Hand-operated ball valve, stem seal: we need the piece that passes a spring's force to the soft PTFE packing.

Heights are from the valve body's outer face, positive outward. The packing lies in an 11.0 mm bore round an 8.0 mm stem, and its top is at −0.8 mm. A stainless disc spring, 16 mm outside and 8.2 mm inside, sits on your piece and presses with about 400 N. It turns a quarter turn with the stem whenever the valve is worked, while your piece should stay still. As the packing wears and is retightened, the spring must be able to follow it down by at least 0.5 mm before it meets the body.

Keep the packing from creeping out past the stem or the bore. The valve carries inert gas at up to 10 bar in a clean room. We make 300 a year.

A plain flat ring does all but surely stay still: 10.9 mm outside, 8.1 mm inside and 1.4 mm thick, turned from stainless 316 bar.

The thickness comes from the take-up. With the packing's top 0.8 mm below the face, 1.4 mm leaves the ring 0.6 mm proud, a little more than the 0.5 mm asked.

Both diameters are close, with 0.05 mm of clearance a side at bore and stem. That is enough to slide, and leaves the packing little room to creep. For the same reason the ring's edges are square, since a chamfer on the packing's side would open a wedge for it to flow into.

The load is light for steel: 400 N on 41.8 mm² is 9.6 MPa. The top face also takes the rub of the spring's inner edge as the stem turns. 316 bar is soft, though, and galls against a stainless spring, so that face must get a film of PFPE grease at assembly. 
Only friction on the packing holds the ring still, and that is not enough. Even greased, at a friction of about 0.1, the spring drags it with 400 N × 0.1 × 4.1 mm = 164 N mm; PTFE, at 0.05 to 0.1 and a mean radius of 4.75 mm, holds it with only 95 to 190 N mm. As drawn, the ring will often turn with the spring and rub on the packing's top instead, so that need is missed. The ring must get a lug at its edge, 0.9 mm thick and level with its top, and the body's face a slot for it, 0.8 mm deep. The lug then starts 0.3 mm down in the slot and can still sink the 0.5 mm asked, and the slot goes no deeper than the packing's top, so it opens no way out for the packing.

The model, in CadQuery:

```python
"""Packing gland. Z points outward from the ball's centre; the valve body's outer face is at z = 13.5."""

import cadquery as cq

STEM_HOLE = 8.1
PACKING_Z, PACKING_H = 10.7, 2
PACKING_GLAND_D, PACKING_GLAND_TOP = 10.9, 14.1  # 0.6 proud of the body, to follow the packing

z0 = PACKING_Z + PACKING_H
z1 = PACKING_GLAND_TOP

result = (
    cq.Workplane("XY", origin=(0, 0, z0))
    .circle(PACKING_GLAND_D / 2)
    .circle(STEM_HOLE / 2)
    .extrude(z1 - z0)
)
```
